- Closes one end of a field robot's frame channel, and ties the suspension and the differential to it.
- Datum: the robot's centreline, and heights above ground.
- Frame channel: butts on one face; 190.5 wide, from 74.1 to 163 high, open downward, walls 7.94.
- Differential housing: two aluminium halves on the other face, together 80 wide, from 78 to 163 high. They must keep their place to the channel, since gears and shafts run between the two.
- Four suspension pins of 6 mm, at ±56 and heights 83 and 168. A second plate, 72 mm away, holds their other ends.
- Above 163, the middle 86 mm stay free for the drive and its cover; beside that, covers begin at 178.5.
- Load: 650 N upward at a tyre pulls a lower pin outward with 400 N.
- Damp soil and dust. Two a year.

The plate has to join three neighbours in fixed positions, and all its features can lie in one plane. So it is laser-cut from 9.5 mm 6061 plate, then drilled and reamed.

It has the channel's width and height. Only two ears rise above, to 177, round the upper pins; between them the edge stays level with the channel's top, and the drive has its room. If one plate took a pin's whole 400 N, the hole would bear 400/(6 x 9.5) = 7 MPa.

Six M4 screws go into the ends of the channel's side walls. They sit in the walls' middle, at ±91.3, which leaves just 1.7 mm of plate outside each hole. Four countersunk M5 screws hold the housing.

Screws in clearance holes can't locate gears, so two 3 mm dowels set the plate to the channel and four set the housing to the plate. Their holes are reamed together with the neighbours, and the set stays together.

The part in FreeCAD (millimetres):

```python
"""Inner bulkhead."""

import math

import FreeCAD as App
import Part
from FreeCAD import Vector

Y = Vector(0, 1, 0)
BOTH = (1, -1)
T8 = 7.94
T10 = 9.53
CLEAR = {2.5: 2.9, 3: 3.4, 4: 4.5, 5: 5.5, 6: 6.6}
HOLE_LEAD_IN = 0.4
DOWEL = 3
FRAME_W, FRAME_H, FRAME_WALL, FRAME_TOP = 190.5, 88.9, T8, 163
FRAME_BOTTOM, FLANK = FRAME_TOP - FRAME_H, FRAME_W / 2
PIVOT_X = 56
DROOP = 30
LOWER_BALL_Z, UPPER_BALL_Z = 53, 138
PIVOTS = [(s * PIVOT_X, z + DROOP) for s in BOTH for z in (LOWER_BALL_Z, UPPER_BALL_Z)]
END_SCREWS = [(s * (FLANK - FRAME_WALL / 2), z) for s in BOTH for z in (98, 116, 136)]
END_DOWELS = [(s * 52, FRAME_TOP - FRAME_WALL / 2) for s in BOTH]
BULKHEAD_HALF, BULKHEAD_TOP = 66, 177
HOUSING_SCREWS = [(30, 96), (30, 138)]
HOUSING_DOWELS = [(22, 154), (33, 117)]
DECK_ROOT = 44


def hole_size(kind, d):
    return CLEAR[d] if kind in ("clear", "sunk") else d


def holes(p, kind, d, points, along, depth):
    """Holes that start at the points. kind: ream (d across); clear or sunk (for a screw of size d)."""
    r = hole_size(kind, d) / 2
    mouth = 1.12 * d - r if kind == "sunk" else HOLE_LEAD_IN * (kind == "ream")
    cutters = []
    for at in points:
        start = Vector(*at)
        cutter = Part.makeCylinder(r, depth - mouth, start + along * mouth, along)
        if mouth:
            cutter = cutter.fuse(Part.makeCone(r + mouth, r, mouth, start, along))
        cutters.append(cutter)
    return p.cut(cutters)


def dowel_holes(p, points, along, thickness):
    return holes(p, "ream", DOWEL, points, along, thickness)


def outline(points):
    """A polygon in (x, z) with round corners; a third number is that corner's own radius."""
    corners = [Vector(p[0], 0, p[1]) for p in points]
    rounds = []
    for i, corner in enumerate(corners):
        r = points[i][2] if len(points[i]) > 2 else 0
        if not r:
            rounds.append((corner, None, corner))
            continue
        u = (corners[i - 1] - corner).normalize()
        v = (corners[(i + 1) % len(corners)] - corner).normalize()
        half_angle = u.getAngle(v) / 2
        setback = r / math.tan(half_angle)
        middle = corner + (u + v).normalize() * (r / math.sin(half_angle) - r)
        rounds.append((corner + u * setback, middle, corner + v * setback))
    edges = []
    for i, (start, middle, end) in enumerate(rounds):
        edges.append(Part.LineSegment(rounds[i - 1][2], start).toShape())
        if middle:
            edges.append(Part.Arc(start, middle, end).toShape())
    return Part.Face(Part.Wire(edges))


def both_sides(half):
    """Completes an outline that is symmetric about its second axis."""
    return [*half, *[(-p[0], *p[1:]) for p in half[::-1] if p[0]]]


def bulkhead_holes(p, y, along):
    p = holes(p, "ream", 6, [(x, y, z) for x, z in PIVOTS], along, T10)
    return holes(p, "sunk", 5, [(s * x, y, z) for s in BOTH for x, z in HOUSING_SCREWS], along, T10)


p = outline(both_sides([
    (FLANK, FRAME_BOTTOM),
    (FLANK, FRAME_TOP),
    (BULKHEAD_HALF, FRAME_TOP, 2),
    (BULKHEAD_HALF, BULKHEAD_TOP, 6),
    (DECK_ROOT + 1, BULKHEAD_TOP, 6),
    (DECK_ROOT + 1, FRAME_TOP, 2),
])).extrude(Y * T10)
p = bulkhead_holes(p, T10, -Y)
p = holes(p, "clear", 4, [(x, 0, z) for x, z in END_SCREWS], Y, T10)
p = dowel_holes(p, [(x, 0, z) for x, z in END_DOWELS], Y, T10)
for s in BOTH:
    p = dowel_holes(p, [(s * x, T10, z) for x, z in HOUSING_DOWELS], -Y, T10)

result = p
Part.show(result)
```
